- Carries a GNSS receiver level on top of a leaning mast, on an outdoor drone.
- Datum: centre of the receiver's underside, z up.
- Receiver: 68 mm across, 49 g. Its underside is flat within 32 mm and rises beyond that, by 4.5 mm near the rim. Four M3 threads at (±7, ±7), of which those at (7, 7) and (−7, −7) are used.
- Mast: tube, 8 mm outside, 6 mm inside. Its axis ends at (−8.4, 12.8, −6.0) and points along (0.48, 0.32, 0.82). The end is cut 30° off square, facing along (0.12, −0.01, 0.99), and that cut must fix the receiver's heading.
- The receiver's 3 mm lead comes up inside the mast, and enters the underside on the mast's axis, at (−4.9, 15.1). The mast opens into the drone's body, so rain must not get into it.
- Worst load: 1.5 N, in a 3 g landing.
- 150 needed a year.

A level face has to meet a tube that leans 35° and ends off-centre. That makes an awkward piece to machine and an easy one to print, so it is PA12 from the powder bed.

A 3 mm plate lies under the receiver. Its outline is drawn round a 30 mm disc and a smaller one over the mast's end, so it supports the flat underside and carries the socket. The part beyond the flat doesn't touch the receiver, which rises there. But about half of the cable bore's mouth lies there too, under a gap of up to 0.8 mm, and an open mouth would let rain creep in along the receiver's underside and run down the mast into the body. So the mouth is filled round the lead with neutral silicone as the receiver is fitted. To change a receiver, the silicone is cut out, and the mouth is filled anew.

The socket is an 11 mm boss with an 8.3 mm hole: 0.15 mm all round for adhesive, and 1.35 mm of wall, ample for 1.5 N. It covers the last 14 mm of the tube. Its inner end copies the tube's 30° cut, so the seat can be glued on in one heading only. The receiver's threads would also fit a quarter or half turn out, but its lead would then be trapped on the plate, and the receiver couldn't sit flat. A 6 mm bore leads the cable out at the top, and two 3.4 mm holes take the receiver's screws from below.

The part in CadQuery (millimetres):

```python
"""Puck seat. Glued on the mast's tip; its z = 0 is the puck's underside."""

from math import acos, atan2, cos, degrees, hypot, radians, sin
import cadquery as cq

CLEAR = {2: 2.4, 3: 3.4, 4: 4.5, 5: 5.5, 6: 6.6}
CORNER_R = 205
CORNER_W = 48
MAST_D, MAST_WALL, MAST_L = 8, 1, 82
MAST_BACK, MAST_Z, MAST_LEAN, MAST_YAW = 22, 376, 35, 11  # on the flank of a front corner, behind the arm face
MAST_START, MAST_GRIP = 9, 14
MAST_MITRE = 30  # both ends are mitred, and the sockets' floors match, which clocks the compass
PUCK_AT = (198, -96, 456.5)
PUCK_HOLES = [(7, 7), (-7, -7)]
ARM_ANGLES = (-45, 45, 135, 225)
GLUE_GAP = 0.15


def polar(radius, angle, centre=(0, 0)):
    return centre[0] + radius * cos(radians(angle)), centre[1] + radius * sin(radians(angle))


def lozenge(r0, centre, r1):
    """The outline of a band drawn tight round a circle at the origin and another at centre."""
    way = degrees(atan2(centre[1], centre[0]))
    turn = degrees(acos((r0 - r1) / hypot(*centre)))
    return (
        cq.Workplane("XY")
        .moveTo(*polar(r0, way + turn))
        .threePointArc(polar(r0, way + 180), polar(r0, way - turn))
        .lineTo(*polar(r1, way - turn, centre))
        .threePointArc(polar(r1, way, centre), polar(r1, way + turn, centre))
        .close()
    )


def flank():
    """The place of a mast's foot on the flank of a front corner: z out of the wall, y up."""
    corner = cq.Location((0, 0, 0), (0, 0, 1), ARM_ANGLES[0]) * cq.Location(
        (CORNER_R - MAST_BACK, CORNER_W / 2, MAST_Z)
    )
    return cq.Location(cq.Plane(corner.toTuple()[0], (-1, 1, 0), (1, 1, 0)))


def mast():
    """A mast's axis, as z, seen from its foot."""
    lean, yaw = radians(MAST_LEAN), radians(MAST_YAW)
    x, y, z = -sin(lean) * sin(yaw), cos(lean), sin(lean) * cos(yaw)
    return cq.Location(cq.Plane((0.0, 0.0, 0.0), (0.0, -z, y), (x, y, z)))


def rod(place, d, start, length):
    """A round rod along the place's z."""
    return cq.Workplane(cq.Plane(place)).workplane(offset=start).circle(d / 2).extrude(length)


tip = (
    cq.Location((-PUCK_AT[0], -PUCK_AT[1], -PUCK_AT[2]))
    * flank()
    * mast()
    * cq.Location((0, 0, MAST_START + MAST_L))
)
tip_x, tip_y, _ = tip.toTuple()[0]

# the socket, with its slanted floor
mitre = tip * cq.Location((0, 0, 0), (0, 1, 0), -MAST_MITRE)
socket = rod(tip, MAST_D + 2 * GLUE_GAP, -MAST_L, MAST_L + 10).cut(
    cq.Workplane(cq.Plane(mitre)).box(40, 40, 40, centered=(True, True, False))
)

plate = lozenge(15, (tip_x + 2.5, tip_y + 2), 8).extrude(-3)

result = (
    rod(tip, MAST_D + 3, -MAST_GRIP, MAST_GRIP + 14)
    .cut(cq.Workplane("XY").box(100, 100, 50, centered=(True, True, False)))
    .union(plate)
    .cut(socket)
    # its mouth is filled round the lead with neutral silicone, against rain
    .cut(rod(tip, MAST_D - 2 * MAST_WALL, -MAST_GRIP, MAST_GRIP + 14))
    .copyWorkplane(cq.Workplane("XY"))
    .pushPoints(PUCK_HOLES)
    .hole(CLEAR[3], 3)
)
```
